Floor of a pull-out tray for one 2.5-inch drive. x from centre, y back from the tray's face, z up from its underside, in mm.
- Drive on z 1.8, connector end at y 115.6; M3 holes 61.72 x 76.6, first pair 14 from that end. M3 x 4 countersunk screws enter it 2.5 at most; nothing below z 0.
- Bay 70.5 wide; air passes under the drive.
- Lever post, 4.95 across, turns at (29, 6.2). The lever's spur, at z 0 to 0.8, stops 52° open with 141 N, 12.5 from the post.
- Lock finger, 1.8 x 1.2, swings down through the sheet from x -32.1 and comes to rest at x -30.3 to -28.5, y 5 to 6.2; pulls forward 30 N.
- Frame of 0.7 sheet stands on the front 15, held by rivets of 2 at (±16.1, 10.2). A tenon under its right side wall, x 34.3 to 35, y 8 to 12, keys into the floor's edge.
- Five spring fingers 2.3 wide, pitch 6.25, y 5.4 to 12.6.
- Light pipe 2 wide at x -19.3; 1.4 pegs at y 44.6, 99.6.
- 50,000 a year.

The screw heads decide the section. They hang about 1 mm below the sheet that they sit in, so I press a channel 45 wide and 1.1 deep into 0.7 mm DC01 and leave the drive on two raised lands. The heads hang beside the channel, within its depth, and air runs along it. Holes of 3.8, sunk 0.25, let the screws enter 2.3. The pair at the connector end is round; the other two are slots 6 long, which take up pitch error.

The lever's spur meets the cut edge of the channel's floor, at a window in its corner: 141 N on about 2.3 mm² is 61 MPa. The lock finger's slot is 4.6 long, because the finger comes down in an arc.

Three 20 mm windows save 6.5 g. At this volume the plate is blanked and formed in press tools, then pierced, so that the forming can't shift the holes. The pivot hole is shaved to 5.0 as a bearing. Zinc plating follows.

CAD program (FreeCAD, mm):

```python
"""Base plate."""

from math import radians, sin, tan

import FreeCAD as App
import Part
from FreeCAD import Vector

WIDTH = 70
LENGTH = 116.9
SIDE = WIDTH / 2
T, BEND_R = 0.7, 0.6  # sheet and inside radius of plate and frame
LEVER_T = 0.8
PLAY = 0.3  # between the lever and what it closes over
INSIDE = LEVER_T + PLAY
LAND = INSIDE + T  # the face that the drive lies on
PIVOT_X, PIVOT_Y, PIVOT_HOLE = 29, 6.2, 5
OPEN = 52  # the lever's swing
HOLES_ACROSS, HOLES_ALONG, HOLES_TO_END = 61.72, 76.6, 14
REAR_EDGE = 115.6  # in line with the drive's connector end
HOLE_D, SLOT_L = 3.8, 6
RING_D, RING_W, RING_DEPTH = 6.2, 0.4, 0.1
SINK = 0.25  # for ISO 7046 M3 x 4: the cone ends under the drive, the thread goes 2.3 into it
CHANNEL_W, CHANNEL_DEPTH, CHANNEL_SLOPE = 45, LAND - T, 30
CHANNEL_FRONT, CHANNEL_CORNER = 13.2, 3.5  # it begins inside the frame and leads the air under the drive
WINDOW, WINDOW_R, WINDOW_PITCH, WINDOW_Y = 20, 2, 30, 65
LIP_W, LIP_TOP = 8.4, 2.6
NOSE_Y = LEVER_T + 0.1  # the closed lever stops here
HINGE_Y = LEVER_T + 0.5  # plate and frame stand back where the lever sweeps round them
NOSE = [(-SIDE, 2.4, 0.8), (-26.3, NOSE_Y, 6)]  # front left corner of plate and frame: x, y, radius
RAMP_Y, RAMP = 3.4, 9  # both noses lean inward from here and lead the lever's lobes on
RECESS_W, RECESS_Y = 42, 3.8  # the plate's front edge stands back under the frame
CATCH_X, CATCH_Y, CATCH_L, CATCH_W = -30.6, 5.4, 4.6, 2.2  # the lock finger's slot
STOP_L, STOP_W = 7, 5  # a window in the channel's corner; the floor's cut edge stops the lever's spur
RELIEF = 1
TENON_Y, TENON_L = 10, 4  # keys the side wall into the plate's edge
RIVET_X = 16.1
RIVET_Y = 10.2
RIVET_HOLE = 2.4
FINGER_N = 5
FINGER_PITCH = 6.25
COMB_Y = 5.4  # where the fingers part
FINGER_SLOT = 2.9
SLOT_REAR = 12.8
PIPE_X = -19.3
PIPE_W = 2
PIPE_GAP = 0.2
INLET_L = 3.2
PIPE_RISE = (10.8, 14.6)
PIPE_SLOT_L = 6.6
PEG_YS = (44.6, 99.6)
PEG_HOLE = 1.5
PEG_SINK = 0.4
PEG_SLIDE = 0.6  # the rear peg slides in a slot as the pipe warms
SPUR_ANGLE = 58
SPUR_L = 14.4
SPUR_EDGE = 5.5
FINGER_XS = [(i - (FINGER_N - 1) / 2) * FINGER_PITCH for i in range(FINGER_N)]
RIVETS = [(-RIVET_X, RIVET_Y), (RIVET_X, RIVET_Y)]
PEGS = [(PIPE_X, y) for y in PEG_YS]


def rounded(*corners):
    """A face from its corners: (x, y), or (x, y, radius)."""
    points = [Vector(c[0], c[1], 0) for c in corners]
    arcs, ends = [], []
    for i, corner in enumerate(corners):
        point = points[i]
        if len(corner) == 2:
            arcs.append(None)
            ends.append((point, point))
            continue
        radius = corner[2]
        before = (points[i - 1] - point).normalize()
        after = (points[(i + 1) % len(points)] - point).normalize()
        half = before.getAngle(after) / 2
        start = point + before * (radius / tan(half))
        end = point + after * (radius / tan(half))
        middle = point + (before + after).normalize() * (radius / sin(half) - radius)
        arcs.append(Part.Arc(start, middle, end).toShape())
        ends.append((start, end))
    edges = []
    for i, arc in enumerate(arcs):
        if arc:
            edges.append(arc)
        edges.append(Part.LineSegment(ends[i][1], ends[(i + 1) % len(ends)][0]).toShape())
    return Part.Face(Part.Wire(edges))


def rounded_rects(width, length, radius, places=((0, 0),)):
    """Equal rectangles with round corners, centred on the places."""
    w, h = width / 2, length / 2
    return [
        rounded((x - w, y - h, radius), (x + w, y - h, radius), (x + w, y + h, radius), (x - w, y + h, radius))
        for x, y in places
    ]


def slot_wire(x, y, z, d, slide):
    """The outline of a slot along y; its end centres are slide apart."""
    r, front, rear = d / 2, y - slide / 2, y + slide / 2
    outline = [
        Part.LineSegment(Vector(x + r, front, z), Vector(x + r, rear, z)),
        Part.Arc(Vector(x + r, rear, z), Vector(x, rear + r, z), Vector(x - r, rear, z)),
        Part.LineSegment(Vector(x - r, rear, z), Vector(x - r, front, z)),
        Part.Arc(Vector(x - r, front, z), Vector(x, front - r, z), Vector(x + r, front, z)),
    ]
    return Part.Wire([curve.toShape() for curve in outline])


def hole(x, y, d, level, height, taper=0, slide=0):
    """A round hole, or a slot along y, that narrows upward with the taper."""
    top_d = d - 2 * height * tan(radians(taper))
    if slide:
        foot = slot_wire(x, y, level, d, slide)
        if taper:
            return Part.makeLoft([foot, slot_wire(x, y, level + height, top_d, slide)], True, True)
        return Part.Face(foot).extrude(Vector(0, 0, height))
    if taper:
        return Part.makeCone(d / 2, top_d / 2, height, Vector(x, y, level))
    return Part.makeCylinder(d / 2, height, Vector(x, y, level))


def drive_holes(d, level, height, taper=0):
    """Two round holes that place the drive and two slots that take up its pitch error."""
    rear = REAR_EDGE - HOLES_TO_END
    front = rear - HOLES_ALONG
    xs = (-HOLES_ACROSS / 2, HOLES_ACROSS / 2)
    rounds = [hole(x, rear, d, level, height, taper) for x in xs]
    slots = [hole(x, front, d, level, height, taper, SLOT_L - HOLE_D) for x in xs]
    return rounds + slots


def profile_along_x(x, length, *corners):
    """A prism along x from its corners: (y, z), or (y, z, radius)."""
    face = rounded(*corners)
    face.Placement = App.Placement(Vector(x, 0, 0), App.Rotation(Vector(1, 1, 1), 120))
    return face.extrude(Vector(length, 0, 0))


def above_plate(depth):
    """The room above the base plate's top face (depth 0) or its underside (depth T)."""
    level, spread = LAND - depth, depth * tan(radians(CHANNEL_SLOPE / 2))
    run = CHANNEL_DEPTH / tan(radians(CHANNEL_SLOPE))
    width, corner = CHANNEL_W + 2 * spread, CHANNEL_CORNER + spread
    middle = CHANNEL_FRONT - spread + LENGTH / 2
    floor = rounded_rects(width - 2 * run, LENGTH - 2 * run, corner - run)[0]
    top = rounded_rects(width, LENGTH, corner)[0]
    floor = floor.translated(Vector(0, middle, level - CHANNEL_DEPTH))
    top = top.translated(Vector(0, middle, level))
    room = Part.makeLoft([floor.OuterWire, top.OuterWire], True, True)
    bottom = min(room.Faces, key=lambda face: face.CenterOfMass.z)
    room = room.makeFillet(T + depth, bottom.Edges)
    room = room.fuse(Part.makeBox(WIDTH + 20, LENGTH + 40, 10, Vector(-SIDE - 10, -20, level))).removeSplitter()
    rim = []
    for edge in room.Edges:
        c = edge.CenterOfMass
        if abs(c.x) < SIDE and 0 < c.y < LENGTH + 15 and abs(c.z - level) < 0.1:
            rim.append(edge)
    room = room.makeFillet(2 * T - depth, rim)

    # the rear lips' bend
    back = LENGTH - T + depth
    bend = profile_along_x(
        SIDE - LIP_W - RELIEF,
        SIDE,
        (back - 3, level),
        (back, level, BEND_R + depth),
        (back, 20),
        (back + 30, 20),
        (back + 30, -1),
        (back - 3, -1),
    )
    # the nose's ramp
    ramp = profile_along_x(
        RELIEF - RECESS_W / 2,
        -SIDE,
        (RAMP_Y + 1, level),
        (RAMP_Y, level, T + depth),
        (RAMP_Y - 20, level + 20 * tan(radians(RAMP))),
        (RAMP_Y - 20, -1),
        (RAMP_Y + 1, -1),
    )
    return room.cut(bend).cut(bend.mirror(Vector(0, 0, 0), Vector(1, 0, 0))).cut(ramp)


def plate_outline():
    swing = PIVOT_Y - HINGE_Y  # the lever's web sweeps round this corner
    corner = PIVOT_X + swing * tan(radians(OPEN / 2))
    recess = [(-RECESS_W / 2, NOSE_Y, 0.5), (-RECESS_W / 2, RECESS_Y, 1), (RECESS_W / 2, RECESS_Y, 1), (RECESS_W / 2, HINGE_Y, 0.5)]
    hinge = [(corner, HINGE_Y, swing), (SIDE, HINGE_Y + (SIDE - corner) * tan(radians(OPEN)), 2)]
    near, far, floor = TENON_Y - TENON_L / 2 - 0.1, TENON_Y + TENON_L / 2 + 0.1, SIDE - T - 0.2
    mortise = [(SIDE, near), (floor, near, 0.2), (floor, far, 0.2), (SIDE, far)]
    lip = [(SIDE, LENGTH + 1), (SIDE - LIP_W, LENGTH + 1), (SIDE - LIP_W, REAR_EDGE)]
    left, right = PIPE_X - PIPE_W / 2 - PIPE_GAP, PIPE_X + PIPE_W / 2 + PIPE_GAP
    inlet = [(right, REAR_EDGE), (right, REAR_EDGE - INLET_L, 0.4), (left, REAR_EDGE - INLET_L, 0.4), (left, REAR_EDGE)]
    return rounded(*NOSE, *recess, *hinge, *mortise, *lip, *inlet, *[(-x, y) for x, y in reversed(lip)])


def peg_holes(d, height, taper=0):
    front, rear = PEGS
    return [hole(*front, d, 0, height, taper), hole(*rear, d, 0, height, taper, PEG_SLIDE)]


def plate_windows():
    places = [(0, WINDOW_Y + i * WINDOW_PITCH) for i in (-1, 0, 1)]
    return [face.extrude(Vector(0, 0, LIP_TOP)) for face in rounded_rects(WINDOW, WINDOW, WINDOW_R, places)]


def plate_holes():
    catch = rounded_rects(CATCH_L, CATCH_W, 0.3, [(CATCH_X, CATCH_Y)])
    fingers = rounded_rects(FINGER_SLOT, SLOT_REAR - COMB_Y, 0.4, [(x, (COMB_Y + SLOT_REAR) / 2) for x in FINGER_XS])
    stop = rounded_rects(STOP_L, STOP_W, 0.5, [(SPUR_L + 1.6 - STOP_L / 2, SPUR_EDGE - STOP_W / 2)])
    stop[0].Placement = App.Placement(Vector(PIVOT_X, PIVOT_Y, 0), App.Rotation(Vector(0, 0, 1), SPUR_ANGLE + OPEN))
    # the light pipe passes through the channel's front slope
    pipe = rounded_rects(PIPE_W + 2 * PIPE_GAP, PIPE_SLOT_L, 0.4, [(PIPE_X, PIPE_RISE[0] - PIPE_GAP + PIPE_SLOT_L / 2)])
    return (
        [face.extrude(Vector(0, 0, LIP_TOP)) for face in catch + fingers + stop + pipe]
        + [hole(PIVOT_X, PIVOT_Y, PIVOT_HOLE, 0, LIP_TOP)]
        + [hole(x, y, RIVET_HOLE, 0, LIP_TOP) for x, y in RIVETS]
        + drive_holes(HOLE_D, 0, LIP_TOP)
        + peg_holes(PEG_HOLE, LIP_TOP)
    )


def coined_below():
    """Countersinks for the drive's screws and the light pipe's pegs."""
    screws = drive_holes(HOLE_D + 2 * SINK, LAND - T, SINK, taper=45)
    return screws + peg_holes(PEG_HOLE + 2 * PEG_SINK, PEG_SINK, taper=45)


def coined_above():
    """The shallow rings round the drive's holes. Inside them the drive lies on full metal."""
    level = LAND - RING_DEPTH
    outer = drive_holes(RING_D, level, RING_DEPTH)
    inner = drive_holes(RING_D - 2 * RING_W, level, RING_DEPTH)
    return [o.cut(i) for o, i in zip(outer, inner)]


plate = plate_outline().extrude(Vector(0, 0, LIP_TOP))
plate = plate.cut(plate_windows())
plate = plate.cut(plate_holes())
plate = plate.common(above_plate(T))
plate = plate.cut(above_plate(0))
plate = plate.cut(coined_below())
plate = plate.cut(coined_above())

result = plate.removeSplitter()
Part.show(result)
```
